At each end of a robot's cargo bay, this crossbar joins the feet of a light aluminium frame and fixes it to the deck. The frame's posts are 20 mm square tube and stand 468 mm apart inside; the bar lies on the deck between them. Measured from the bar's middle, M6 bolts go down into the chassis at 180 mm each side. Ten millimetres above the deck, M4 bolts pass level from the bay at 195 mm each side and hold the robot's end panel, while a 2 mm bulkhead on the side away from the bay takes M5 screws at 95 mm each side. The joints must stay tight over kerbs, and the shop needs 100 bars a year.

Matching the posts, I saw the bar from 20 × 20 × 2 mm tube in 6061-T4, 468 mm long, and weld it between them. Straight stock with drilled holes needs no tooling.

A bolt tightened through a hollow tube would dent its walls and work loose. At the M6 and M4 places, the hole under the bolt's head is therefore small, 6.8 or 4.5 mm, and the far wall is opened to 10.2 mm. A 10 mm sleeve slips in there, stands against the near wall and takes the clamping force. Its bore is 7 mm, which suits the M6 bolt's 10 mm head, but the M4 head is only 7 mm across and would press the wall into the bore. Each M4 bolt therefore needs a 9 mm washer under its head, which reaches over the sleeve's rim. The upright and level sleeves are 15 mm apart along the bar, so they pass each other with 5 mm between them.

The bulkhead's screws have no access from behind, so that face gets two 7 mm holes for M5 rivet nuts, through one wall only.

The part in FreeCAD (millimetres):

```python
"""Sill tube."""

import FreeCAD as App
import Part
from FreeCAD import Vector

WALL = 3
JAMB = 257
TUBE = 20
TUBE_WALL = 2
TUBE_HOLE = 6.8
SLEEVE_HOLE = 10.2
HOOP_Y = JAMB - WALL - TUBE / 2
PILLAR_Y = 195
BULKHEAD_BOLT_Y = 95
AHEAD = Vector(1, 0, 0)
ASTERN = Vector(-1, 0, 0)
UP = Vector(0, 0, 1)
SIDES = (-1, 1)
CLEARANCE = {3: 3.4, 4: 4.5, 5: 5.5, 6: 6.6, 8: 9}
RIVET_NUT_D = 7


def drill(shape, places, diameter, depth):
    """Holes that reach depth to each side of their places."""
    return shape.cut([
        Part.makeCylinder(diameter / 2, 2 * depth, point - way * depth, way)
        for point, way in places
    ])


def behind(places, depth):
    """The places on the far face of a wall, turned to look out of it."""
    return [(point - way * depth, way * -1) for point, way in places]


SILL_BOLT_Y = 180
CROSS_HALF = HOOP_Y - TUBE / 2


def sleeved(shape, places, hole):
    """Bolt holes through a tube, opened out in the far wall for a crush sleeve."""
    shape = drill(shape, places, hole, 5)
    return drill(shape, behind(places, TUBE), SLEEVE_HOLE, 5)


def tube(half_length, width=TUBE):
    outer = Part.makeBox(width, 2 * half_length, TUBE,
                         Vector(-width / 2, -half_length, -TUBE / 2))
    inner = Part.makeBox(width - 2 * TUBE_WALL, 2 * half_length, TUBE - 2 * TUBE_WALL,
                         Vector(-width / 2 + TUBE_WALL, -half_length, -TUBE / 2 + TUBE_WALL))
    return outer.cut(inner)


# Each place is a point and the way out of the wall
TUBE_NUTS = [(Vector(TUBE / 2, side * BULKHEAD_BOLT_Y, 0), AHEAD) for side in SIDES]
PILLAR_HOLES = [(Vector(-TUBE / 2, side * PILLAR_Y, 0), ASTERN) for side in SIDES]
SILL_HOLES = [(Vector(0, side * SILL_BOLT_Y, TUBE / 2), UP) for side in SIDES]


def make_tie_tube():
    piece = tube(CROSS_HALF)
    piece = drill(piece, TUBE_NUTS, RIVET_NUT_D, 5)
    return sleeved(piece, PILLAR_HOLES, CLEARANCE[4])


result = sleeved(make_tie_tube(), SILL_HOLES, TUBE_HOLE)
Part.show(result)
```
